A vertical axis has to hang on the carriage of a horizontal one, and your part goes between their two mounting plates. Origin: centre of the horizontal axis's plate, x along its travel, y up.

Behind you is that plate, 106 x 90 mm, with horizontal T-slots for M4 nuts at y = ±8.5 and ±33.5 under 2 mm lips, and 7 mm centring rings at x = ±20. In front, the vertical axis's plate is 64 mm wide and 98 mm high, centred at y = 6, with 7 mm rings 20 mm above and below its centre. It must lie flat. Clamps along both its sides need M3 threads at x = ±38.5, four a side, 25 mm apart and centred on y = 6, and support out to x = ±42.5.

Some customers add a cable-chain bracket: two M4, 40 mm apart, at y = 57. If the vertical axis jams, it pushes with 1,580 N, 28.5 mm in front of your face. You have 15 mm of depth. 150 a year.

It is a flat plate with holes in both faces, so it is milled from 6061. It measures 85 mm across, to carry the clamps to their outer edge, and tapers at the top into an ear for the chain bracket. The bracket goes behind the ear, whose threads run right through: in front, its screw heads would overlap the vertical axis's plate by 1.5 mm.

Four M4 x 12 screws go to nuts in the outer T-slots, at (±30, ±33.5), the widest grip on offer. The front plate overlaps them, so their heads are sunk 6 mm and lie 2 mm below the face. The 6 mm of screw that remains spans the 2 mm lip and a 4 mm nut.

A jam acts 28.5 + 6 = 34.5 mm from the middle of the plate's thickness and gives 1,580 N x 0.0345 m = 54.5 N·m. Across the lower screws about 64 mm of width is left between counterbores and threads, so 54,500 / (64 x 12² / 6) = 35 MPa. Hence 12 mm is enough.

Ring seats 1.6 mm deep, two behind and two in front, fix both axes' positions, so the screws only clamp.

The model, in CadQuery:

```python
"""Joining plate."""

import cadquery as cq

Y_SLOT = 33.5
LEAD_IN = 0.5
PITCH = {3: 0.5}
CLEAR = {4: 4.5}
CENTRING, CENTRING_SEAT, CENTRING_AT = (7, 5, 3), 1.6, 20
JOIN_W, JOIN_H, JOIN_T, JOIN_EAR, JOIN_RISE = 85, 90, 12, 12, 6
JOIN_SCREW = (4, 12)
JOIN_SCREW_X = 30
JOIN_BORE = (7.5, 6)
CHAIN_HOLES = 20                                        # M4 for the optional chain bracket
CLAMP_ROW = 38.5
CLAMP_PITCH = 25
CLAMP_SCREW = (3, 12)
CLAMP_DEPTH = 8.2
SIDES = (1, -1)

bottom = JOIN_RISE - JOIN_H / 2
shoulder = JOIN_RISE + JOIN_H / 2
JOIN_OUTLINE = [
    (JOIN_W / 2, bottom),
    (JOIN_W / 2, shoulder),
    (JOIN_W / 2 - JOIN_EAR, shoulder + JOIN_EAR),
    (-JOIN_W / 2 + JOIN_EAR, shoulder + JOIN_EAR),
    (-JOIN_W / 2, shoulder),
    (-JOIN_W / 2, bottom),
]

# plate, with the centring seats for Y
part = (
    cq.Workplane("XY")
    .polyline(JOIN_OUTLINE).close()
    .extrude(JOIN_T)
    .pushPoints([(s * CENTRING_AT, 0) for s in SIDES])
    .circle(CENTRING[0] / 2)
    .cutBlind(CENTRING_SEAT)
    .faces("<Z").edges("%CIRCLE").chamfer(LEAD_IN)
)

# centring seats for Z
part = (
    part.faces(">Z").workplane(origin=(0, 0, 0))
    .pushPoints([(0, JOIN_RISE + s * CENTRING_AT) for s in SIDES])
    .circle(CENTRING[0] / 2)
    .cutBlind(-CENTRING_SEAT)
    .faces(">Z").edges("%CIRCLE").chamfer(LEAD_IN)
)

# slot nut screws and their counterbores
part = (
    part.faces(">Z").workplane(origin=(0, 0, 0))
    .rarray(2 * JOIN_SCREW_X, 2 * Y_SLOT, 2, 2)
    .cboreHole(CLEAR[JOIN_SCREW[0]], *JOIN_BORE)
)

# chain bracket
part = (
    part.faces(">Z").workplane(origin=(0, 0, 0))
    .pushPoints([(s * CHAIN_HOLES, JOIN_RISE + (JOIN_H + JOIN_EAR) / 2) for s in SIDES])
    .hole(4)
)

# clamp screws: thread, then what the twist drill leaves below it
r = CLAMP_SCREW[0] / 2
core = CLAMP_SCREW[0] - PITCH[CLAMP_SCREW[0]]
deep = CLAMP_DEPTH + 3 * PITCH[CLAMP_SCREW[0]]
tapped = (
    cq.Workplane("XZ")
    .polyline([
        (0, 0), (r, 0), (r, -CLAMP_DEPTH), (core / 2, -CLAMP_DEPTH),
        (core / 2, -deep), (0, -deep - 0.3 * core),
    ])
    .close()
    .revolve(360, (0, 0, 0), (0, 1, 0))
    .val()
)
clamps = (
    cq.Workplane("XY", origin=(0, JOIN_RISE, JOIN_T))
    .rarray(2 * CLAMP_ROW, CLAMP_PITCH, 2, 4)
    .eachpoint(lambda loc: tapped.moved(loc), True)
)

result = part.cut(clamps.combine())
```
